Design the bearing that passes a vise screw's thrust into the sliding jaw. Datum: the jaw's flat rear face, z = 0, on the screw's axis, z toward the handle.

- Jaw: two M6 threads, 13 deep, 26 mm to either side of the axis, for M6 × 16 socket screws. Its rear face is open round the screw, 33 mm wide, from 16.5 mm above the axis down to the bed; your part can bear only outside that.
- Screw: journal 19.95 mm; a shoulder 26.5 mm across from z = 23 to 31; then an 18 mm shank, with the handle from z = 54.
- A bronze washer, 26.6 × 2 mm, bore 21, lies between the shoulder and your part.
- A 28 mm collar on the screw pulls back on your part at z = 0.
- The bed lies 21 mm below the axis over a width of 40 mm, and 15 mm below it on either side of that.

Closing thrust is 7.4 kN. Opening needs little, but a jaw forced against its end stop can pull as hard. The screw turns slowly by hand and must be easy to oil. Chips and coolant are about. 1,500 a year.

A flange with two ears and a boss is a natural sand casting. Grey iron is a good bearing for an oiled steel journal at hand speed.

The bore is 20 mm, 0.05 more than the journal. From the handle's side a 27 mm counterbore, 10 deep, takes washer and shoulder together and keeps chips off them. The boss ends flush with the shoulder at 31 mm and is about 32 mm across, so its wall is 2.5 mm. The thrust passes through the seat behind the washer at 7,400 / 209 = 35 MPa.

The ears are 12 mm thick, and counterbores leave 5 mm under the screw heads, so the M6 × 16 screws hold by 11 mm. If the jaw is forced against its stop, each carries 3.7 kN. The flange's round middle has a radius of 18.5 mm, clear of the bed. A 3 mm oil hole with a wide mouth enters the journal's bore from the top, 17.5 mm from the jaw.

The model, in CadQuery:

```python
"""Sleeve."""

from math import sqrt
import cadquery as cq

STOCK = 2.5
DRAFT = 1.2
CLEAR = 6.6
COUNTERBORE = 12
JOURNAL_D = 20
SHOULDER_L = 8
THRUST_T = 2
OIL_D = 3
OIL_MOUTH = 5
OIL_Z = 17.5
SLEEVE_L, BOSS_D, SEAT_D, EAR_T, EAR_GRIP, EAR_R, EAR_HOLES = 31, 32, 27, 12, 5, 10, 52


def sleeve_casting():
    ear, hub = EAR_HOLES / 2, BOSS_D / 2 + 2.5
    nx = (hub - EAR_R) / ear  # the flanks touch both circles
    ny = sqrt(1 - nx * nx)
    ear_x, ear_y = ear + EAR_R * nx, EAR_R * ny
    hub_x, hub_y = hub * nx, hub * ny
    return (
        cq.Workplane("XY", origin=(0, 0, -STOCK))
        .moveTo(ear_x, -ear_y)
        .threePointArc((ear + EAR_R, 0), (ear_x, ear_y))
        .lineTo(hub_x, hub_y)
        .threePointArc((0, hub), (-hub_x, hub_y))
        .lineTo(-ear_x, ear_y)
        .threePointArc((-ear - EAR_R, 0), (-ear_x, -ear_y))
        .lineTo(-hub_x, -hub_y)
        .threePointArc((0, -hub), (hub_x, -hub_y))
        .close()
        .extrude(EAR_T + STOCK, taper=DRAFT)
        .faces(">Z")
        .workplane(origin=(0, 0, 0))
        .circle(BOSS_D / 2 + 0.3)
        .extrude(SLEEVE_L + STOCK - EAR_T, taper=DRAFT)
        .faces("|Z")
        .faces(">Z[1]")
        .edges()
        .fillet(0.9)
    )


sleeve = sleeve_casting().intersect(
    cq.Workplane("XY").box(2 * EAR_HOLES, EAR_HOLES, SLEEVE_L, centered=(True, True, False))
)
sleeve = (
    sleeve.faces(">Z")
    .workplane(origin=(0, 0, 0))
    .cboreHole(JOURNAL_D, SEAT_D, SHOULDER_L + THRUST_T)
)

# oil hole with a 90 degree mouth, from the bore out through the +Y side
oil_hole = (
    cq.Workplane("XY", origin=(0, 0, OIL_Z))
    .polyline(
        [
            (0, 0),
            (OIL_D / 2, 0),
            (OIL_D / 2, BOSS_D / 2 - (OIL_MOUTH - OIL_D) / 2),
            (OIL_MOUTH / 2, BOSS_D / 2),
            (OIL_MOUTH / 2, BOSS_D / 2 + 1),
            (0, BOSS_D / 2 + 1),
        ]
    )
    .close()
    .revolve(360, (0, 0, 0), (0, 1, 0))
)
sleeve = sleeve.cut(oil_hole)

result = (
    sleeve.copyWorkplane(cq.Workplane("XY", origin=(0, 0, EAR_T)))
    .rarray(EAR_HOLES, 1, 2, 1)
    .cboreHole(CLEAR, COUNTERBORE, EAR_T - EAR_GRIP)
)
```
